The column turns on a welding robot's base and carries its shoulder joint. Datum: turning axis z, floor z = 0, x forwards, y left; mm.
- Lower reducer: flange face z 174, bore 160, sixteen M6 on 171. Its motor: face z 236, pilot 95, four M8 on 115.
- Shoulder reducer and motor: same patterns, axis along y at x 180, z 400; faces y −16 and 46.
- Base drum: radius 155 at the foot, 150.5 at the rim; seal lip on z 212, radius 144.6 to 145.6.
- Base buffers: x −175, z 209, ends at y ±55, met just past ±155°.
- Link-arm buffers: M8, 120 from the shoulder axis, y −41, meeting its striker 196° and −49° from x.
- Cables rise 119 from the axis, 82° to 130°, through a seal on four M3.
- Hood: two M5 at (−86, ±12, 292).
- M8 gauge sockets: turning axis 148.3 at 48°, shoulder axis 120 at 106°.
- Conduit clamps, from the turning axis: M5 under z 212, 119 at 60°; M5 on z 234, 108 at 150° and 103 at 222°.
- Lead clip: M4 at (108, 60, 306). Earth: M5 at (154, 46, 338).
- Oil plugs: two M10 × 1 in each motor face, 62 from its axis.
- Peak 1,500 N·m per joint.
- 400 a year.

Two reducer seats at right angles, a motor well and a cable way have to share one stiff body. At 400 a year that is a sand casting in A356-T6, moulded on its side with two cores: one for the lower reducer's seat, and one for the well with the hollow of the neck. The pattern itself forms the shoulder reducer's seat.

The lower motor sinks into a turret with walls over 7 mm thick. An oval neck leads from there to the shoulder barrel. The barrel's radius of 102 mm leaves about 8 mm round the reducer's flange.

Sixteen M6 at about 16 kN hold 16 × 16 × 0.15 × 0.0855 = 3.3 kN·m by friction, twice the peak. Their threads are 15 mm deep in the aluminium.

A rib under the neck is the turning stop. Its flanks are slanted so that each lies square to its buffer at the end of travel. The link-arm buffers stand on cast lugs, which take the blow end on, so their studs only locate them.

The hole under the lower gauge socket narrows to 4.5 mm below the thread, for the sake of the drum's seal. The thread's 6.8 mm drill, run right through, would reach in to radius 144.9 and cut 0.7 mm into the lip's 1 mm track, so its point stops 1 mm above the disc's underside. The 4.5 mm hole stays outside radius 146 and still passes the gauge's 4 mm stylus.

The part in build123d (millimetres):

```python
"""Column."""

import math
from collections import namedtuple
from functools import cache
from build123d import *

A2_OUT = 180
A2_UP = 400
A1_RANGE = (-155, 155)
A2_RANGE = (-180, 65)
SHOULDER = Pos(A2_OUT, 0, A2_UP) * Plane.XZ.location
STOCK = 2.5
DRAFT = 1.2
CROWN = 0.04
BLEND = 8
LEAD = 0.5  # lead-in chamfer
PITCH = {3: 0.5, 4: 0.7, 5: 0.8, 6: 1, 8: 1.25, 10: 1.5}
POINT = 140  # drill point


def polar(r, angle, centre=(0, 0)):
    return centre[0] + r * math.cos(math.radians(angle)), centre[1] + r * math.sin(math.radians(angle))


def circle_of(pcd, count, first=0, centre=(0, 0)):
    return [polar(pcd / 2, first + 360 * k / count, centre) for k in range(count)]


def top(z, x=0, y=0):
    return Plane((x, y, z), (1, 0, 0), (0, 0, 1))


def under(z, x=0, y=0):
    return Plane((x, y, z), (1, 0, 0), (0, 0, -1))


def front(x, y=0, z=0):
    return Plane((x, y, z), (0, 1, 0), (1, 0, 0))


def facing(plane):
    """The same plane, seen from its other side."""
    return Plane(plane.origin, plane.x_dir, -plane.z_dir)


def flip(points):
    """Points or an outline, as seen from the other side."""
    return [(p[0], -p[1], *p[2:]) for p in reversed(points)]


def spots(plane, points):
    return [plane.location * Pos(*p) for p in points]


def corners(*points):
    """An outline from corners (x, y, radius), anticlockwise. An outline is a list of circles that a band runs round; hollow ones have a negative radius."""
    out = []
    for a, b, c in zip(points[-1:] + points[:-1], points, points[1:] + points[:1]):
        u, v = (Vector(p[0] - b[0], p[1] - b[1]).normalized() for p in (a, c))
        centre = Vector(*b[:2]) + (u + v) * (b[2] / abs(u.cross(v).Z))
        out.append((centre.X, centre.Y, math.copysign(b[2], v.cross(u).Z)))
    return out


def oblong(x0, x1, y0, y1, r):
    return corners((x0, y0, r), (x1, y0, r), (x1, y1, r), (x0, y1, r))


def inset(outline, by):
    return [(x, y, r - by) for x, y, r in outline]


def band(outline):
    """The face inside an outline: arcs and their tangents."""
    if len(outline) == 1:
        return Face(Wire.make_circle(outline[0][2], top(0, *outline[0][:2])))
    pairs = list(zip(outline, outline[1:] + outline[:1]))
    leave = [math.degrees(math.atan2(b[1] - a[1], b[0] - a[0]) - math.acos((a[2] - b[2]) / math.dist(a[:2], b[:2]))) for a, b in pairs]
    edges = []
    for k, (a, b) in enumerate(pairs):
        sweep = (leave[k] - leave[k - 1]) % 360 - 360 * (a[2] < 0)
        edges.append(Edge.make_three_point_arc(*(polar(a[2], leave[k - 1] + sweep * f, a) for f in (0, 0.5, 1))))
        edges.append(Edge.make_line(polar(a[2], leave[k], a), polar(b[2], leave[k], b)))
    return Face(Wire(edges))


Turned = namedtuple("Turned", "outside inside chamfer", defaults=(None, LEAD))


def contour(piece):
    """The half section of a turned piece, with its square edges chamfered."""
    inside = piece.inside or [(0, piece.outside[0][1]), (0, piece.outside[-1][1])]
    loop, out = piece.outside + inside[::-1], []
    for a, b, c in zip(loop[-1:] + loop[:-1], loop, loop[1:] + loop[:1]):
        u, v = Vector(a) - Vector(b), Vector(c) - Vector(b)
        if piece.chamfer and b[0] and v.cross(u).Z > 0 and abs(u.dot(v)) < 1e-9 and min(u.length, v.length) > 1.9 * piece.chamfer:
            out += [tuple(Vector(b) + w.normalized() * piece.chamfer)[:2] for w in (u, v)]
        else:
            out.append(b)
    return out


def half(piece):
    """The sketch that a turned piece is revolved from."""
    return Plane.XZ * Face(Wire.make_polygon(contour(piece) if isinstance(piece, Turned) else piece))


def soft(*points):
    """A sketch through points (x, y) or (x, y, fillet radius)."""
    face = Face(Wire.make_polygon([p[:2] for p in points]))
    for p in points:
        if len(p) > 2:
            face = face.fillet_2d(p[2], [face.vertices().sort_by_distance(p[:2])[0]])
    return face


def slab(outline, z0, z1, draft=DRAFT, edge=0, at=Plane.XY):
    """An outline drawn from z0, where it is widest, to z1, where its edge is rounded."""
    face = band(outline)
    solid = Solid.extrude(face, (0, 0, z1 - z0))
    sides = [f for f in solid.faces() if abs(f.normal_at().Z) < 0.5]
    solid = solid.draft(sides, top(0) if z1 > z0 else under(0), draft)
    if edge:
        solid = solid.fillet(edge, solid.faces().sort_by(Axis.Z)[-1 if z1 > z0 else 0].edges())
    return at.location * Pos(0, 0, z0) * solid


def pillow(outline, z0, z1, draft=DRAFT, edge=(0, 0), parting=0, at=Plane.XY):
    """An outline drawn both ways from the parting."""
    return slab(outline, parting, z0, draft, edge[0], at).fuse(slab(outline, parting, z1, draft, edge[1], at))


def section(y, x0, x1, z0, z1, fullness=2.6):
    """A full oval across y, widest on the parting z = 0."""
    bulge = lambda v: math.copysign(abs(round(v, 9)) ** (2 / fullness), v)
    points = [((x0 + x1) / 2 + (x1 - x0) / 2 * bulge(c), y, (z1 if s > 0 else -z0) * bulge(s)) for c, s in circle_of(2, 12, 90)]
    return Face(Wire([Edge.make_spline(points, periodic=True, parameters=list(range(13)))]))


def barrel(r, z0, z1, edge):
    """The half section of a gear housing, crowned so that it draws both ways from z = 0."""
    crown = Edge.make_spline([Vector(r - CROWN * (math.hypot(z, 6) - 6), z) for z in (z0, -15, -6, 0, 6, 15, z1)])
    face = Face(Wire([crown, *Wire.make_polygon([crown @ 1, (0, z1), (0, z0), crown @ 0], close=False).edges()]))
    return Rot(0, 0, 150) * (Plane.XZ * face.fillet_2d(edge, [face.vertices().sort_by_distance(crown @ 0)[0]]))


def blend(part, radius):
    """Fillets the seams that the last solid made with the rest."""
    fillet(part.edges(Select.NEW), radius)


Cut = namedtuple("Cut", "kind plane at d depth over lead pitch through island", defaults=(0, 0, 0, 0, 0, False, 0))
CENTRE = [(0, 0)]


def faced(plane, outline, over=10):
    """An open face: all that stands on the plane inside the outline is taken off."""
    return Cut("face", plane, outline, over=over)


def pocket(plane, outline, over):
    """A pocket, slot or window with its floor on the plane."""
    return Cut("pocket", plane, outline, over=over)


def seat(plane, at, d, depth, lead=0, over=0):
    """A bore, counterbore or spot face with a flat floor."""
    return Cut("seat", plane, at, d, depth, over, lead)


def shoulder(plane, island, d, over):
    """A ring-shaped face round a spigot."""
    return Cut("shoulder", plane, CENTRE, d, over=over, island=island)


def drilled(plane, at, d, depth, over=0):
    return Cut("drill", plane, at, d, depth, over)


def tapped(plane, at, d, depth, through=False, pitch=None):
    return Cut("tap", plane, at, d, depth, pitch=pitch or PITCH[d], through=through)


def pilot_hole(c):
    """Diameter and depth of the drill for a hole."""
    if c.kind == "tap":
        return round(c.d - c.pitch + 0.01, 1), c.depth + 3 * c.pitch
    return (c.d - 0.2, c.depth + 1.5) if c.kind == "ream" else (c.d, c.depth)


def chips(c):
    """The solids that a feature takes away."""
    r = c.d / 2
    if c.kind in ("face", "pocket", "slot", "shoulder"):
        floor = band([(0, 0, r)]) - band([(0, 0, c.island / 2)]) if c.island else band(c.at)
        return [Solid.extrude(c.plane * floor, c.plane.z_dir * c.over)]
    side = [(r + c.lead + 0.1, 0.1), (r, -c.lead), (r, -c.depth)] if c.lead else [(r, c.over), (r, -c.depth)]
    if c.kind in ("seat", "back"):
        side.append((0, -c.depth))
    else:
        d, depth = pilot_hole(c)
        side += [(d / 2, -c.depth), (d / 2, -depth)] * (d < c.d) + [(0, -depth - d / 2 / math.tan(math.radians(POINT / 2)))]
    tool = Solid.revolve(half([(0, side[0][1]), *side]), 360, Axis.Z)
    return [place * tool for place in spots(c.plane, c.at)]


def machine(cuts):
    """Takes the features out of the part that is being built: faces and seats, then all holes."""
    holes = [c for c in cuts if c.kind in ("drill", "ream", "tap")]
    for group in [[c] for c in cuts if c not in holes] + [holes] * bool(holes):
        add([solid for c in group for solid in chips(c)], mode=Mode.SUBTRACT, clean=False)


Motor = namedtuple("Motor", "square pilot pcd screw flange body cap shaft reach ring", defaults=(None,))
MAIN_MOTOR = Motor(104, 95, 115, 8, 12, 140, 40, 19, 40, 90)
Reducer = namedtuple("Reducer", "output case flange z0 z1 length case_pcd case_screw out_pcd out_count out_screw motor ring")
MAIN_GEAR = Reducer(134, 160, 183, 22, 44, 68, 171, 6, 108, 12, 10, 106, 148)
CASE_SCREWS = 16
OIL_ROOM = 12
DATUM_BORE = 42
SQUEEZED = 1.6
PILOT_HEIGHT = 3


def case_holes(g):
    return circle_of(g.case_pcd, CASE_SCREWS, 180 / CASE_SCREWS)


def motor_holes(m, centre=(0, 0)):
    return circle_of(m.pcd, 4, 45, centre)


def gear_seat(axis, g, m):
    """What a housing needs for a reducer's case on one side and its motor on the other. Both pilots are H7; the bore between them is their common datum."""
    face, back = facing(axis.offset(g.z1)), axis.offset(g.motor)
    return [seat(face, CENTRE, g.case, g.length - g.z1 + 0.1, LEAD), seat(face, CENTRE, g.case - 20, g.length - g.z1 + OIL_ROOM),
            tapped(face, case_holes(g), g.case_screw, 2.5 * g.case_screw),
            seat(back, CENTRE, m.pilot, PILOT_HEIGHT + SQUEEZED, LEAD), seat(back.offset(-PILOT_HEIGHT - SQUEEZED), CENTRE, DATUM_BORE, g.motor - g.length - OIL_ROOM - PILOT_HEIGHT, LEAD),
            tapped(back, motor_holes(m), m.screw, 2 * m.screw)]


def gear_room(axis, g, start):
    """The cast hollow from which a reducer's seat is bored."""
    return slab([(0, 0, g.case / 2 - 4)], start, g.length - STOCK, 2, 5, axis)


Gasket = namedtuple("Gasket", "outline window screws screw tab", defaults=(None,))
Stop = namedtuple("Stop", "r lead z tip ends mastered")
A2_LEAD = 16
A2_STOP = Stop(120, A2_LEAD, 41, 30, [A2_LEAD - end for end in A2_RANGE], A2_LEAD + 90)
STRIKER, BUMPER_D, BUMPER_LENGTH, BUMPER_STUD, STOP_GAP = 30, 30, 30, 14, 1.5
BUMPER_SEAT = STRIKER / 2 + STOP_GAP + BUMPER_LENGTH
CARTRIDGE_TAP = 11
GAUGE_GAP = 2
GAUGE_EAR = 12


def turned_by(angle, outline, centre=(0, 0)):
    return [(*polar(y, angle + 90, polar(x, angle, centre)), r) for x, y, r in outline]


def at_both_ends(s, *points):
    """An outline beside the striker at each end of the range: x from the stop's radius, y from the buffer's seat."""
    outline = corners(*((s.r + x, BUMPER_SEAT + y, r) for x, y, r in points))
    return [turned_by(s.ends[0], outline), turned_by(s.ends[1], flip(outline))]


def stop_lugs(s):
    return [pillow(outline, -10, s.z + BUMPER_D / 2, edge=(3, 3)) for outline in at_both_ends(s, (-36, -STOCK, 5), (16, -STOCK, 5), (16, 17, 8), (-12, 40, 8), (-36, 40, 5))]


def gauge_ear(s):
    return pillow(turned_by(s.mastered, [(s.r, 0, 10), (s.r - 30, 0, 14)]), -5, s.tip - GAUGE_GAP, edge=(3, 1))


def bumper_seats(s, hub=Location()):
    return [Plane(hub * Rot(0, 0, angle) * Plane((s.r, way * BUMPER_SEAT, s.z), (1, 0, 0), (0, -way, 0)).location) for angle, way in zip(s.ends, (1, -1))]


def gauge_seat(s, hub=Location()):
    return Plane(hub * under(s.tip - GAUGE_GAP - GAUGE_EAR, *polar(s.r, s.mastered)).location)


def stop_cuts(s, hub=Location()):
    """The buffers' seats, and the face and the thread of the cartridge's ear."""
    floor, ear = Plane(hub * Pos(0, 0, s.z - BUMPER_D / 2 - 1)), gauge_seat(s, hub)
    return [*(pocket(floor, outline, BUMPER_D + 2) for outline in at_both_ends(s, (-16, -35, 8.5), (28, -35, 8.5), (28, 0, 8.5), (-27, 0, 8.5))),
            seat(ear, CENTRE, 28, 0, over=s.tip - 6), tapped(ear, CENTRE, 8, GAUGE_EAR + 1.5, True)]


PEDESTAL_TOP = 130
A1_AXIS = top(PEDESTAL_TOP)
STOP_BLOCK = (36, 50, 35)
A1_GAUGE_R = 148.3
A1_GAUGE_AT = 48
DISC_R, DISC_UNDER, DISC_TOP, BOSS_R = 152, 212, 232, 96
WELL_R, TURRET_R, TURRET_TOP = 76, 84, 292
A2_FACE, A2_BARREL_R, A2_BACK = 60, 102, 41  # the output face and the barrel's back, from the middle plane
A2_AXIS = Plane((A2_OUT, -A2_FACE, A2_UP), (-1, 0, 0), (0, 1, 0))
COLUMN_NECK = [(220, 40, 134, -62, 62), (254, 58, 176, -56, 54), (288, 78, 216, -42, 38), (322, 92, 236, -26, 26), (356, 108, 244, -20, 20)]  # height, x0, x1, far, near
LUG_ROOT, LUG_WAIST, LUG_TIP, LUG_WIDTH = 146, 166, 198, 68
LUG = corners((157, 196, 5), (LUG_TIP, 196, 5), (LUG_TIP, 228, 12), (172, 268, 5), (120, 268, 5), (120, 215, 5), (157, 215, 7))
LOOP_R = 119  # the conduit's circle in the drum
CABLE_SLOT = [(*polar(LOOP_R, 82), 20), (*polar(42, 106), 100), (*polar(LOOP_R, 130), 20), (*polar(38, 106), -62.5)]
SLOT_SEAT = top(DISC_TOP - 3)
SLOT_SCREWS = [polar(abs(circle[2] + 4.5), angle, circle) for circle, angle in zip(CABLE_SLOT, (10, 106, 190, 106))]
SLOT_FRAME = Gasket(inset(CABLE_SLOT, -9), CABLE_SLOT, SLOT_SCREWS, 3)
HANGING_CLAMP = under(DISC_UNDER, *polar(LOOP_R, 60)).rotated((0, 0, -30))
DECK_CLAMPS = [top(DISC_TOP + 2, *polar(r, a)).rotated((0, 0, a + 90)) for r, a in ((108, 150), (103, 222))]
HOOD_SEAT, HOOD_SCREWS = top(TURRET_TOP), [(-86, -12), (-86, 12)]
LEAD_CLIP = Plane((108, 60, 306), (-1, 0, 0), (0, 1, 0)).rotated((0, 25, 0))  # post for the A2 motor's leads
OIL_R = 62
A1_OIL, A2_OIL = [(-OIL_R, 0), (0, -OIL_R)], [(0, OIL_R), (0, -OIL_R)]
A1_GAUGE = top(DISC_TOP - 3, *polar(A1_GAUGE_R, A1_GAUGE_AT))
COLUMN_EARTH = Plane(A2_AXIS.location * Pos(26, -62, MAIN_GEAR.motor))
COLUMN_JIG = [tapped(place, CENTRE, 8, BUMPER_STUD + 2) for place in bumper_seats(A2_STOP, SHOULDER)]
COLUMN_CUTS = [
    faced(facing(A1_AXIS.offset(MAIN_GEAR.z1)), [(0, 0, BOSS_R + 8)]),
    shoulder(under(DISC_UNDER), 2 * BOSS_R + 4, 2 * DISC_R + 6, 8),
    tapped(HANGING_CLAMP, CENTRE, 5, 9),
    pocket(under(DISC_TOP + 8), flip(CABLE_SLOT), 30), pocket(SLOT_SEAT, inset(SLOT_FRAME.outline, -0.5), 9), tapped(SLOT_SEAT, SLOT_SCREWS, 3, 8),
    seat(A1_AXIS.offset(MAIN_GEAR.motor), CENTRE, 2 * WELL_R - 8, 0, over=8),
    *gear_seat(A1_AXIS, MAIN_GEAR, MAIN_MOTOR),
    tapped(A1_AXIS.offset(MAIN_GEAR.motor), A1_OIL, 10, 28, True, 1),
    *(cut for place in DECK_CLAMPS for cut in (seat(place, CENTRE, 25, 0, over=6), tapped(place, CENTRE, 5, 9))),
    pocket(HOOD_SEAT, oblong(-115, -68, -66, 66, 11), 6), tapped(HOOD_SEAT, HOOD_SCREWS, 5, 10),
    seat(A1_GAUGE, CENTRE, 20, 0, over=5), tapped(A1_GAUGE, CENTRE, 8, CARTRIDGE_TAP), drilled(A1_GAUGE, CENTRE, 4.5, DISC_TOP - DISC_UNDER),  # passes the gauge's 4 stylus and clears the track of the drum seal's lip
    seat(facing(A2_AXIS.offset(MAIN_GEAR.z0)), CENTRE, 2 * A2_BARREL_R + 4, 0, over=20),
    *stop_cuts(A2_STOP, SHOULDER),
    seat(facing(A2_AXIS.offset(MAIN_GEAR.z0)), CENTRE, MAIN_GEAR.flange + 2, MAIN_GEAR.z1 - MAIN_GEAR.z0, LEAD),
    seat(A2_AXIS.offset(MAIN_GEAR.motor), CENTRE, 152, 0, over=6),
    *gear_seat(A2_AXIS, MAIN_GEAR, MAIN_MOTOR),
    tapped(A2_AXIS.offset(MAIN_GEAR.motor), A2_OIL, 10, 28, True, 1),
    seat(LEAD_CLIP, CENTRE, 20, 0, over=4), tapped(LEAD_CLIP, CENTRE, 4, 8),
    tapped(COLUMN_EARTH, CENTRE, 5, 10)]


def a1_lug():
    slant, reach = math.radians(180 - A1_RANGE[1]), STOP_BLOCK[1] / 2 + BUMPER_LENGTH + STOP_GAP
    flank = [(x, x * math.tan(slant) - reach / math.cos(slant), r) for x, r in ((LUG_TIP + 3, 1), (LUG_WAIST, 8))] + [(LUG_ROOT, LUG_WIDTH / 2, 5), (110, LUG_WIDTH / 2, 1)]
    with BuildPart() as p:
        add(pillow(LUG, -LUG_WIDTH / 2 - 1, LUG_WIDTH / 2 + 1, 2, at=Plane.XZ))
        extrude(band(corners(*flip(flank), *flank)), TURRET_TOP, (0, 0, 1), mode=Mode.INTERSECT)
        blend(p, 2)
    return p.part


@cache
def column_form():
    boss, side, hub = PEDESTAL_TOP + MAIN_GEAR.z1, Plane.XZ, (A2_OUT, A2_UP)
    rim = A2_FACE - MAIN_GEAR.z0 + STOCK
    with BuildPart() as p:
        revolve(SHOULDER * barrel(A2_BARREL_R, -A2_BACK, rim, 6), Axis(SHOULDER.position, side.z_dir))
        loft([side * section(*row) for row in COLUMN_NECK])
        blend(p, BLEND)
        # the disc, with the reducer's boss under it
        revolve(side * soft((0, boss - 6), (-BOSS_R, boss - 2), (-BOSS_R, DISC_UNDER - 5, 3), (-DISC_R, DISC_UNDER - 2), (-DISC_R, DISC_TOP - 2, 4), (-30, DISC_TOP + 7), (0, DISC_TOP + 7)))
        blend(p, BLEND)
        revolve(side * soft((0, DISC_TOP), (-TURRET_R - 1, DISC_TOP), (-TURRET_R, TURRET_TOP + 1, 2), (0, TURRET_TOP + 6)))  # turret round the motor
        blend(p, 4)
        add(slab([(*hub, 75)], -A2_BACK + 8, A2_FACE - MAIN_GEAR.motor - STOCK, 6, at=side))  # motor pad
        blend(p, 4)
        add([SHOULDER * lug for lug in stop_lugs(A2_STOP)])
        add(SHOULDER * gauge_ear(A2_STOP))
        blend(p, 2.5)
        add(slab([(*polar(A1_GAUGE_R, A1_GAUGE_AT), 8.5), (*polar(120, A1_GAUGE_AT), 29)], DISC_UNDER - 1.5, DISC_TOP - 1))  # ear for the A1 cartridge
        add(a1_lug())
        blend(p, 2.5)
        add(pillow(oblong(-93, -70, TURRET_TOP - 18, TURRET_TOP + STOCK, 4), -21, 21, 2, (3, 3), at=side))  # pad for the hood
        add(slab([(0, 0, 10)], -46, STOCK, 3, at=LEAD_CLIP))
        for place in DECK_CLAMPS:
            add(slab([(0, 0, 12)], -4, 2, 10, at=place))
    return p.part


@cache
def column_cores():
    """The A1 reducer's seat, and the motor's well with its cable notch and the hollow of the neck."""
    floor = PEDESTAL_TOP + MAIN_GEAR.motor + STOCK
    well = slab([(0, 0, WELL_R + 1)], TURRET_TOP + 35, floor, 1, 3)
    notch = slab(oblong(-64, 42, floor + 3, TURRET_TOP + 30, 8), -20, -100, at=Plane.XZ)
    neck = slab(oblong(-27, 27, -21, 21, 16), 0, 96, 3, 9, front(56, 0, 266))
    return [gear_room(A1_AXIS, MAIN_GEAR, 10), well.fuse(notch, neck)]


with BuildPart() as p:
    add(column_form())
    add([*column_cores(), gear_room(A2_AXIS, MAIN_GEAR, 10)], mode=Mode.SUBTRACT)
    machine(COLUMN_CUTS + COLUMN_JIG)

result = p.part
```
